In a 100 to 1 gearhead the cam may sit up to 0.2 mm off the input shaft's axis. We need the coupling piece between the two. It carries 1 N m at up to 7,300 rpm in grease.

Take z = 0 at the cam's face, plus into the cam. The shaft's flange, 34 mm across, faces it at z −2.5. From there the cam is free to move 0.2 mm along the axis, away from the flange. Both are steel and have a pair of slots 6 mm wide, each flank held to 0.01 mm. The cam's lie on ±x, 4 mm deep, with straight flanks from 10 to 17 mm radius. The shaft's lie on ±y, 2.8 mm deep and open at the rim. A 12 mm nose runs through the middle, and the cam surrounds the piece with a 35 mm recess.

Play in this coupling may cost at most 25 seconds of arc at the gearhead's output. We make 800 gearheads a year, with one piece in each.

Two crossed pairs of tongues let the cam slide in x and y while it turns with the shaft. Phosphor bronze slides well on the steel slots. The ring is turned from tube, then each face is milled down to leave its pair of tongues, and it is tumbled.

The tongues are 5.96 mm wide, 0.04 mm under the slots, and each of their flanks is held to 0.005 mm after tumbling. At 13.5 mm radius the two pairs give 2 × 0.04 / 13.5 / 100 rad, or 12 seconds of arc at the output. With all flanks at their loose limits the play is 0.07 mm and the loss 21 seconds, inside the 25 allowed. At the opposite limits the slots are 5.98 mm wide and the tongues 5.97 mm, so 0.01 mm of play is left and the cam can still float. Tongues of 5.97 mm with flanks held to 0.01 mm could reach 5.99 mm, 0.01 mm too tight to slide.

Each tongue is 2.5 mm high and reaches from 11 to 17 mm radius. It carries 1 N m / 27 mm = 37 N, about 2.5 MPa. The 34 mm outside leaves 0.5 mm in the recess, more than the float, and the 22 mm bore stays well clear of the nose.

The model, in CadQuery:

```python
"""Oldham ring. Its tongues on X drive the cam, and those on Y are driven by the input shaft."""

import cadquery as cq

BREAK = 0.3  # broken edges
TONGUE_PLAY = 0.04  # the tongues' play in their slots; each flank of the tongues is held to 0.005, so that they always slide
OLDHAM_D, OLDHAM_BORE, OLDHAM_T = 34, 22, 2.5
TONGUE_W, TONGUE_H = 6, 2.5  # a pair on each face, crossed; their play is 12 seconds of arc at the output

ring = (
    cq.Workplane("XY", origin=(0, 0, -OLDHAM_T - TONGUE_H))
    .circle(OLDHAM_D / 2)
    .circle(OLDHAM_BORE / 2)
    .extrude(OLDHAM_T + 2 * TONGUE_H)
    .faces("<Z or >Z")
    .edges()
    .chamfer(BREAK)
)
above = (
    cq.Workplane("XY")
    .rect(2 * OLDHAM_D, 2 * OLDHAM_D)
    .rect(1.5 * OLDHAM_D, TONGUE_W - TONGUE_PLAY)
    .extrude(TONGUE_H)
)
below = (
    cq.Workplane("XY", origin=(0, 0, -OLDHAM_T))
    .rect(2 * OLDHAM_D, 2 * OLDHAM_D)
    .rect(TONGUE_W - TONGUE_PLAY, 1.5 * OLDHAM_D)
    .extrude(-TONGUE_H)
)

result = ring.cut(above).cut(below)
```
